A fuel tap shuts by turning a smooth tapered plug inside a cast metal seat, and this lining must seal between them despite casting scatter. With the fuel port as datum, the seat is 9.8 mm in diameter there with 10° a side, running 4.2 mm to its small end and 3.4 mm to its large end, with two slots, 2.2 mm wide and 10.4 mm across at the small end and widening 2° a side toward the large end, at 90° to the 3.5 mm port in the bottom. The plug is 7.4 mm in diameter at the port, with the same taper; it is pressed in with 13 N and turns a quarter turn. Petrol, 30 kPa, -20 to 60 °C; 200,000 a year.

Only something soft can take up the scatter of an as-cast cone, so the lining is nitrile, compression moulded round a mandrel. The two cones leave it 1.2 mm thick.

Sealing over the whole cone would spread the force thinly. A raised bead, 5.3 mm outside and 0.2 mm high, surrounds the 3.5 mm port instead. The plug presses it flush, 14% of the rubber there, with part of the 75 N that 13 N makes on a 10° cone.

Two keys, 2 mm wide and 10.2 mm across, enter the slots; they stop the lining endways and keep the plug from dragging it round. Port and bead are repeated on top, so it can go in either way up. The mould parts through the keys, which keeps flash off the beads.

The part in FreeCAD (millimetres):

```python
"""Seat packing. A port and a bead at top and bottom, so that it goes in either way up."""

from math import radians, tan

import FreeCAD as App
import Part
from FreeCAD import Vector

SEAT_D = 9.8
SEAT_X0 = -4.2
SEAT_X1 = 3.4
TAPER = 10
KEY_D = 10.2
KEY_W = 2
PORT_D = 3.5
PACKING_T, PORT_BEAD_D, PORT_BEAD_H = 1.2, 5.3, 0.2


def slope(length, angle):
    """What a diameter gains over a length, at this angle a side."""
    return 2 * length * tan(radians(angle))


def seat_d(x):
    return SEAT_D + slope(x, TAPER)


def plug_d(x):
    return seat_d(x) - 2 * PACKING_T


def cone(diameter, x0, x1, more=0):
    """A length of the seat's or the plug's taper."""
    return Part.makeCone(
        (diameter(x0) + more) / 2,
        (diameter(x1) + more) / 2,
        x1 - x0,
        Vector(x0, 0, 0),
        Vector(1, 0, 0),
    )


def face(*points):
    return Part.Face(Part.makePolygon([Vector(*p) for p in points + points[:1]]))


def keyed_seat():
    """The packing's outside."""
    r0 = 0.5
    r1 = r0 + slope(SEAT_X1 - SEAT_X0, 2) / 2
    # centre of the corner radius
    y = KEY_D / 2 - r0
    z = KEY_W / 2 - r0

    wide = face(
        (SEAT_X0, -y - r0, -z),
        (SEAT_X1, -y - r1, -z),
        (SEAT_X1, y + r1, -z),
        (SEAT_X0, y + r0, -z),
    ).extrude(Vector(0, 0, 2 * z))
    high = face(
        (SEAT_X0, -y, -z - r0),
        (SEAT_X1, -y, -z - r1),
        (SEAT_X1, -y, z + r1),
        (SEAT_X0, -y, z + r0),
    ).extrude(Vector(0, 2 * y, 0))
    corner = face(
        (SEAT_X0, y, z),
        (SEAT_X0, y + r0, z),
        (SEAT_X1, y + r1, z),
        (SEAT_X1, y, z),
    ).revolve(Vector(0, y, z), Vector(1, 0, 0), 90)
    corners = [corner, corner.mirror(Vector(0, 0, 0), Vector(0, 1, 0))]
    corners += [c.mirror(Vector(0, 0, 0), Vector(0, 0, 1)) for c in corners]

    key = wide.multiFuse([high] + corners).removeSplitter()
    return cone(seat_d, SEAT_X0, SEAT_X1).fuse(key).removeSplitter()


bore = cone(plug_d, SEAT_X0, SEAT_X1)
port = Part.makeCylinder(PORT_D / 2, 2 * SEAT_D, Vector(0, 0, -SEAT_D))
bead = Part.makeCylinder(PORT_BEAD_D / 2, SEAT_D, Vector(0, 0, -SEAT_D / 2))
packing = (
    keyed_seat()
    .cut(bore.cut(bead))
    .cut(cone(plug_d, SEAT_X0, SEAT_X1, -2 * PORT_BEAD_H))
    .cut(port)
)

result = packing
Part.show(result)
```
